This is the beam under the starboard wing that carries two lift rotors and, behind them, the tail. All positions are in mm from its front end, which lies 75 behind the front rotor's axis.

- Two wing saddles, 20 long with 45.2 bores, centred at 503 and 680.
- Rear rotor axis at 1,115; the motor housing there slides over the beam, which ends inside it at 1,165.
- The front motor's housing slides over the first 70. The tail's sleeve sits in a bush that is bonded inside the last 60; the pin at 1,157 goes through both.
- Each rotor lifts with up to 260 N. Tail loads in cruise stay below that case.
- Locating pins of 4 mm: from below at 15, 503 and 680, from above at 1,157.
- Nine leads, up to 4 thick, come down from the wing in one row 60 long, centred at 630, from 25° inboard of the top. Four of them leave downward to the rear motor at 1,084. Both passages get rubber edging 0.8 thick.

Outdoor use; 60 a year.

The saddles ask for a 45 mm round, and the leads for a hollow one, so this is a drawn tube of 6061-T6, sawn to 1,165 mm. Only holes and a slot are added.

The front rotor sets the wall. Its 260 N act 578 mm ahead of the first saddle's pin: 150 N m. With a 1.5 mm wall the modulus is 2,157 mm³ and the stress 70 MPa. Tripled at the edge of the pin hole it is about 210 MPa, still under the yield of about 240.

The slot is 70 × 11 mm, which holds the row of leads with its rubber edging. It lies between the saddles, 25° inboard of the top, where the leads arrive and where bending stresses the wall less than at the crown. Its ends are round. A 20 mm hole underneath lets the rear motor's four leads out.

The pin holes are 4.1 mm, which leaves room for glue. The pins fix saddles and motor housings both along the tube and about it.

CAD program (FreeCAD, mm):

```python
"""Starboard boom tube."""

import FreeCAD as App
import Part
from FreeCAD import Vector

GLUE = 0.1  # bond line
PEG_D = 4  # locating pins, bonded in
SPAR_Y = 38
DIHEDRAL = 0.8
BOOM_D, BOOM_WALL, ROTOR_Y = 45, 1.5, 595
BOOM_ENDS = (-520, 645)
BOOM_SLOT, BOOM_SLOT_Y, BOOM_SLOT_TURN, PHASE_HOLE_D, PHASE_Y = (70, 11), 72.5, 25, 20, 31  # the slot faces inboard, off the most stressed wall
SADDLES_Y = (-55, 122)
SADDLE_WALL = 3
FRONT_PEG = (90, 32)
REAR_PEG = (42, 26.2)


def place(y=0, z=0, axis=Vector(0, 0, 1), angle=0):
    return App.Placement(Vector(0, y, z), App.Rotation(axis, angle))


X, Y, Z = Vector(1, 0, 0), Vector(0, 1, 0), Vector(0, 0, 1)
DOWN = place(axis=X, angle=180)
PYLON = place(SPAR_Y, axis=Y, angle=-DIHEDRAL)  # the boom's axis under the spar, square to the wing


def rod(d, z0, z1, at):
    """A cylinder along the z of a place."""
    return Part.makeCylinder(d / 2, z1 - z0, Vector(0, 0, z0)).transformed(at.toMatrix())


def peg_hole(at, length):
    """For a locating pin that goes in against the z of a place."""
    return rod(PEG_D + GLUE, -length, 1, at)


def opening(y, length, width, radius):
    """A rounded outline, flat in the XY plane, centred at y."""
    a, b = length / 2 - radius, width / 2 - radius
    corners = [(a, b), (-a, b), (-a, -b), (a, -b)]
    arcs = [
        Part.makeCircle(radius, Vector(cx, y + cy, 0), Z, 90 * i, 90 * (i + 1))
        for i, (cx, cy) in enumerate(corners)
    ]
    edges = []
    for arc, following in zip(arcs, arcs[1:] + arcs[:1]):
        start = arc.valueAt(arc.LastParameter)
        end = following.valueAt(following.FirstParameter)
        edges += [arc, Part.makeLine(start, end)]
    return Part.Face(Part.Wire(edges))


WIRE_HOLE_Y = ROTOR_Y - PHASE_Y
BOOM_UNROLL = place(axis=Y, angle=BOOM_SLOT_TURN)
BOOM_PEGS = [
    *(PYLON * place(y, -BOOM_D / 2 - SADDLE_WALL) * DOWN for y in SADDLES_Y),
    place(FRONT_PEG[0] - ROTOR_Y, -FRONT_PEG[1]) * DOWN,
    place(ROTOR_Y + REAR_PEG[0], REAR_PEG[1]),
]
MOTOR_HOLE_AT = place(WIRE_HOLE_Y, -BOOM_D / 2) * DOWN


def boom_slot():
    """The leads come down from the wing through this in one row"""
    return opening(SPAR_Y + BOOM_SLOT_Y, BOOM_SLOT[1], BOOM_SLOT[0], BOOM_SLOT[1] / 2 - 0.1)


def make_port_boom_tube():
    """The port tube; the starboard one is its mirror image. y runs aft from a point 520 behind the front end, and z passes through the slot, 25 degrees inboard of the top."""
    start, length = Vector(0, BOOM_ENDS[0], 0), BOOM_ENDS[1] - BOOM_ENDS[0]
    boom = Part.makeCylinder(BOOM_D / 2, length, start, Y)
    boom = boom.cut(Part.makeCylinder(BOOM_D / 2 - BOOM_WALL, length, start, Y))
    boom = boom.cut(boom_slot().extrude(Vector(0, 0, BOOM_D)))
    boom = boom.cut(rod(PHASE_HOLE_D, -BOOM_D / 2, 1, BOOM_UNROLL * MOTOR_HOLE_AT))
    for at in BOOM_PEGS:
        boom = boom.cut(peg_hole(BOOM_UNROLL * at, 14))
    return boom


part = make_port_boom_tube()

result = part.mirror(Vector(0, 0, 0), X)
Part.show(result)
```
